A drone needs a raised platform for its satellite receiver and aerials, about 1 kg in all, and for whatever else the operator adds later.

It rests on eight posts of 5 mm diameter, tapped M3 at the top. Measured from the body's centre they stand at (±71, ±109) and (±37, ±109) mm. Their tops are 37.5 mm above the body. A cover between them rises to 27 mm, and the platform may not touch it at three times the weight. Nothing limits the outline closely, but people reach across it to fold the arms, so avoid sharp corners. Keep it light: it is the highest part of the aircraft. Two hundred a year.

A flat sheet is all this needs, so it is routed from carbon-epoxy plate.

Thickness follows from the sag. Three times 1 kg is 30 N in the middle of the 218 mm span between the post rows. A sheet 188 mm wide and 1.5 mm thick has a second moment of 53 mm⁴. With a modulus of about 50 GPa it bends 30 × 218³ / (48 × 50,000 × 53) = 2.4 mm. The cover is 10.5 mm below, so 1.5 mm is enough.

The outline is 188 × 244 mm, which leaves 23 and 13 mm outside the outer post centres. Its corners have a 20 mm radius, for the hands that pass them.

All eight posts get a 3.2 mm hole. Only the outer four need deck screws; the inner four threads are left for the operator's own equipment.

The part in CadQuery (millimetres):

```python
"""Deck. Origin over the body's centre, z up; z = 0 is the underside, which lies on the posts 37.5 mm above the body."""

import cadquery as cq

M3_CLEAR = 3.2
LEG_X, LEG_Y, LEG_BOLTS = 54, 126, 34  # the centre of a landing leg's socket under the body, and the pitch of its screws: two posts stand over its inner two
DECK_L = 188
DECK_W = 244
DECK_T = 1.5
DECK_CORNER = 20
SIDES = (-1, 1)


def square(w, h):
    return [(a * w / 2, b * h / 2) for a in SIDES for b in SIDES]


DECK_HOLES = square(2 * LEG_X + LEG_BOLTS, 2 * LEG_Y - LEG_BOLTS)
POST_HOLES = DECK_HOLES + square(2 * LEG_X - LEG_BOLTS, 2 * LEG_Y - LEG_BOLTS)

result = (
    cq.Workplane("XY")
    .rect(DECK_L, DECK_W)
    .extrude(DECK_T)
    .edges("|Z")
    .fillet(DECK_CORNER)
    .faces(">Z")
    .workplane(origin=(0, 0, DECK_T))
    .pushPoints(POST_HOLES)  # the inner four posts are left free for the buyer's equipment
    .hole(M3_CLEAR)
)
```
